- Clamps a microscope's objective turret up against the arm, while the light from the objective passes through its middle.
- Datum: the floor inside the arm's cup, z = 0, up positive, on the optical axis.
- Cup floor: flat, 25 mm across, 4.5 mm thick, with an 18.1 mm hole. Walls rise round it, so tools reach it only from above.
- Under the floor lies a 2.5 mm spacer ring, bored 18.1 mm.
- Turret dish: starts at z −7, tapped M18x0.75 right through, about 9 mm.
- Light: at least 13 mm clear.
- Load: a hand turning the turret pushes its rim with about 6 N, 29 mm from the turret's axis. The clamp must not work loose.
- 30,000 a year, indoors.

A hollow screw does both jobs: it pulls the turret up and lets the light through. It is turned from free-cutting brass C360, which takes a fine thread cleanly.

The thread is the dish's M18x0.75. Below the flange the sleeve is 13 mm long; 7 mm pass through floor and ring, and 6 mm, eight turns, engage the dish. The 14 mm bore clears the light and leaves about 1.5 mm of wall under the thread.

The flange is 22 mm across, which fits the 25 mm floor, and 2.5 mm thick. A hexagon would need room for a socket round it. Two 1.5 mm holes in the top face take a pin spanner from above instead.

Turning the turret also tries to unscrew the clamp, so the thread is set with locking compound.

The part in OpenSCAD (millimetres):

```openscad
// Clamping sleeve. z counts from the microscope's foot: the cup floor, the brief's z = 0, is at 179 here.

$fn = 96;

CUP_FLOOR = 179;
CLAMP_THREAD = [18, 0.75];

bottom = 166;
top = CUP_FLOOR + 2.5;
thread_r = CLAMP_THREAD[0] / 2;
thread_chamfer = 0.5;
flange_r = 22 / 2;
flange_chamfer = 0.3;
bore_r = 14 / 2;
eps = 0.01;

module sleeve() {
    rotate_extrude()
        polygon([
            [bore_r, bottom],
            [thread_r - thread_chamfer, bottom],
            [thread_r, bottom + thread_chamfer],
            [thread_r, CUP_FLOOR],
            [flange_r, CUP_FLOOR],
            [flange_r, top - flange_chamfer],
            [flange_r - flange_chamfer, top],
            [bore_r, top]
        ]);
}

difference() {
    sleeve();

    // spanner holes
    for (x = [-9, 9])
        translate([x, 0, top - 1.5])
            cylinder(d = 1.5, h = 1.5 + eps);
}
```
